- Job: locks a plastic rod bearing into the 12 mm side wall of a foosball table, from inside, and takes the knocks when a rod is pushed to its stop.
- Bearing: its nose comes through the wall by 2.5 mm and is 10.6 mm in diameter. A springy barb of 11.5 mm has its catching face 1.2 mm beyond the wall.
- The varnished wall may be 0.2 mm thicker than nominal, and the lock must still close.
- A soft bumper, 17 mm in diameter and flat out to 13 mm, strikes it at one end of the rod's stroke.
- Every millimetre that it stands off the wall shortens the rod's travel by as much.
- It goes on by hand, without tools.
- 240,000 a year, for dry rooms.

A small ring that snaps on and takes knocks suits moulded acetal, which is tough and keeps its shape. Thickness costs travel, so I make the ring 2.5 mm, level with the nose's tip. The bumper then meets nose and ring together, on one flat face.

The hole has two steps. Next to the wall a ledge 0.8 mm thick has a 10.8 mm bore. It clears the 10.6 mm nose and catches the 11.5 mm barb by 0.35 mm a side. Beyond it the bore opens to 11.8 mm, so the barb can spring out again. Ledge and barb are 1.2 - 0.8 = 0.4 mm apart on a nominal wall, and 0.2 mm remains on the thickest one.

The outside is 18.5 mm, wider than the bumper, so the bumper never touches the board. The outer edge is rounded by 1.5 mm. Both steps open toward the same side, so a plain pin in the mould forms them.

The model, in FreeCAD:

```python
"""Collar."""

import FreeCAD as App
import Part
from FreeCAD import Vector

BUSH_FLANGE = (18.5, 2.5)
NOSE_D = 10.6
BARB = 0.45
LEDGE = 0.8

flange = Part.makeCylinder(BUSH_FLANGE[0] / 2, BUSH_FLANGE[1])
top_edges = [e for e in flange.Edges if e.BoundBox.ZMin > BUSH_FLANGE[1] / 2]
flange = flange.makeFillet(1.5, top_edges)

bore = Part.makeCylinder((NOSE_D + 0.2) / 2, BUSH_FLANGE[1] + 2, Vector(0, 0, -1))
counterbore = Part.makeCylinder(
    NOSE_D / 2 + BARB + 0.15, BUSH_FLANGE[1], Vector(0, 0, LEDGE)
)

result = flange.cut(bore).cut(counterbore)
Part.show(result)
```
